This column holds an SLR's arm above and behind a robot's sensor shelf.

Heights are from the lower support's axis.

- Three members meet its front face: supports at 0 and 145 mm, and the camera's arm at 332.3 mm. Each is 25.4 mm square, with an M6 thread in the middle of its end.
- An angle bracket under the arm also fastens to the front face with M6, at 304.6 mm. It is fitted last and must find its own height.
- The column may not rise above the arm's top, at 345 mm. Below the lower support there are 40 mm free.
- The lower end gets a push-in cap for a 5 mm bore. Hands will touch the open top.
- A push on the camera puts 65 N at 437 mm, fore or aft.
- Indoors; 10 a year.

The bracket that finds its own height calls for a slot, so I saw the column from the same 25.4 mm T-slot size as its neighbours, in 6063-T6. At 370 mm it reaches from 25 mm below the lower support to flush with the arm's top.

The three members have threads in their ends, so their screws must come from behind. I drill 6.4 mm holes right across, front to rear, at 25, 170 and 357.3 mm from the lower end. They run through the 6.5 mm slot mouths and cut only the core, so the section loses almost no stiffness.

The largest moment is at the upper support: 65 x (437 - 145) = 19 N m. Over about 1,535 mm³ that is 12 MPa.

The top edges are chamfered 0.3 mm on the mill, as hands reach them. The lower end stays as sawn under its cap. Anodising comes last, so it covers the drilled holes too.

The part in CadQuery (millimetres):

```python
"""Mast, upright on z = 0, which is 25 mm below the lower support's axis. STUB_Z, MAST_TOP and ARM_Z are heights above the floor."""

import cadquery as cq

EDGE_BREAK = 0.3
PROFILE, SLOT_MOUTH, SLOT_LIP, SLOT_WIDE, SLOT_SIDE, SLOT_FLOOR, CORE, PROFILE_R, PORT_D = 25.4, 6.5, 2.2, 14.2, 1.8, 5.8, 9, 1.5, 5
CROSS_HOLE_D = 6.4
HALF = PROFILE / 2
STUB_Z = (425, 570)
MAST_L = 370
MAST_TOP = 770
ARM_Z = MAST_TOP - HALF


def t_slot_profile(length):
    lip, floor = HALF - SLOT_LIP, CORE / 2
    flank = [(SLOT_MOUTH / 2, HALF), (SLOT_MOUTH / 2, lip), (SLOT_WIDE / 2, lip), (SLOT_WIDE / 2, lip - SLOT_SIDE), (SLOT_FLOOR / 2, floor)]
    slot = cq.Workplane("XY").polyline([*reversed(flank), *[(-x, y) for x, y in flank]]).close().extrude(length)
    profile = (
        cq.Workplane("XY")
        .box(PROFILE, PROFILE, length, centered=(True, True, False))
        .edges("|Z")
        .fillet(PROFILE_R)
        .faces(">Z")
        .workplane()
        .hole(PORT_D)
    )
    for i in range(4):
        profile = profile.cut(slot.rotate((0, 0, 0), (0, 0, 1), 90 * i))
    return profile


MAST_HOLES = [z - MAST_TOP + MAST_L for z in (*STUB_Z, ARM_Z)]

mast = t_slot_profile(MAST_L)
mast = mast.faces(">Z").edges().chamfer(EDGE_BREAK)  # the top lies open to the hand; the lower end has a cap
cross_holes = (
    cq.Workplane("XZ")
    .pushPoints([(0, z) for z in MAST_HOLES])
    .circle(CROSS_HOLE_D / 2)
    .extrude(HALF, both=True)
)

result = mast.cut(cross_holes)
```
